Design the piston for a short air cylinder that tightens an abrasive belt. Air acts only from below.

- Cylinder: iron, 90 mm bore with a flat floor. Two 5 mm holes in the floor, 39 mm from the axis, lead to the air hose and to a pressure switch.
- Ram: a seat 46.03 mm in diameter and 20 mm long, between a 49.9 mm shoulder above and a circlip below. The circlip is 53 mm across and stands 1.75 mm below the seat.
- The ram is guided above and below the piston, with 0.06 mm of play. Below the circlip it is 45 mm in diameter and leaves through a sealed hole in the floor.
- At the top of its stroke the piston meets a soft ring, 52 to 78 mm in diameter.
- At the bottom it rests on the floor and must lift off when air is let in.
- Pressure 6 bar, dry air.
- 300 a year.

The ram does the guiding, so the piston only has to seal. I make it 89.8 mm in diameter: its 0.1 mm gap all round is more than the ram's play, and it never rubs. One groove, 4.7 mm wide, holds an 83 × 3.5 mm O-ring. The ring has 3.05 mm of room and is squeezed by 13%. That makes it 3.8 mm wide, or 4.0 mm if its cord is 0.1 mm thick of size, so a 4 mm groove would be too narrow for a ring that slides. This one leaves it at least 0.7 mm.

The 46 mm bore is a light press fit on the seat. Air pushes the piston up against the shoulder: 2,860 N on about 295 mm² is 10 MPa, which is easy for iron.

Below, a foot ring 2 mm high, from 60 to 70 mm in diameter, stands on the floor. It keeps the circlip clear and leaves the air holes open outside it, so pressure reaches the piston at once.

Continuous-cast iron bar is dense and turns cleanly; rim, groove and bore are cut in one chucking.

The model, in OpenSCAD:

```openscad
// Piston.

$fn = 180;

BORE = 90;
RAM_TAIL = 45;
PISTON_H = 22;

r = BORE / 2 - 0.1;
root = BORE / 2 - 3.05;
bore = RAM_TAIL / 2 + 0.5;

rotate_extrude()
    polygon([
        [bore, 2], [30, 2], [30, 0], [35, 0], [35, 2], [r, 2],
        [r, 9.65], [root, 9.65], [root, 14.35], [r, 14.35],  // groove, 4.7 wide
        [r, PISTON_H], [bore, PISTON_H]
    ]);
```
